Each labware tray in our pipetting workstation is pulled forward and pushed back by one small knob, held between thumb and finger, often in gloves. Two trays a machine make 600 knobs a year.

The knob sits at the middle of the tray's front edge, which is 8 mm thick and has an M4 thread 9.5 mm deep at half its thickness. Take that thread's axis as the datum. The base plate lies 13 mm below it, and the knob passes over it as the tray moves.

Magnets hold the tray at both ends of its 115 mm travel: about 9 N frees it, then 3 N keeps it moving. Allow for a 100 N tug. The knob is wiped with 70% ethanol like everything around it.

The hand needs a rim to pull on, close to the tray but not against it.

The knob is 20 mm in diameter, which leaves 3 mm above the base plate, and 18 mm long. A 12 mm neck holds the rim 2 mm off the tray's edge. That gap is too narrow for a fingertip, but the rim stands 10 - 4 = 6 mm above the tray's top, and a finger can hook behind it there, over the 15 mm of bare tray in front of the labware. The front edge is rounded to 1.5 mm and the rear one lightly chamfered.

Acetal withstands ethanol and is coloured through, so there is no finish to wear off. At 600 a year it is turned from bar; a mould would not pay for so plain a shape.

An M4 thread, 9.5 mm deep, takes a 16 mm headless stud, half in the tray and half in the knob. A 100 N tug on 8 mm of thread, counting half its surface, gives 100 / (π x 4 x 8 / 2) = 2 MPa of shear, so the plastic needs no metal insert.

The model, in OpenSCAD:

```openscad
// Tray knob.

$fn = 96;
eps = 0.01;

knob_d = 20;
height = 18;
rounding = 1.5;
chamfer = 0.5;

neck_d = 12;
neck_height = 2;

thread_d = 4;
pitch = 0.7;
thread_depth = 9.5;

// A blind hole up from z = 0, with its tap drill running on past the thread.
module tap(d, depth, pitch) {
    translate([0, 0, -eps]) {
        cylinder(d = d, h = depth + eps);
        cylinder(d = d - pitch, h = depth + 2 * pitch + eps);
    }
}

// A half section of (radius, z) corners, revolved.
module knob() {
    r = knob_d / 2;
    steps = $fn / 4;
    rotate_extrude()
        polygon(concat(
            [
                [0, 0],
                [neck_d / 2, 0],
                [neck_d / 2, neck_height],
                [r - chamfer, neck_height],
                [r, neck_height + chamfer]
            ],
            [for (i = [0 : steps])
                let (a = 90 * i / steps)
                [r - rounding + rounding * cos(a),
                 height - rounding + rounding * sin(a)]],
            [[0, height]]
        ));
}

difference() {
    knob();
    tap(thread_d, thread_depth, pitch);
}
```
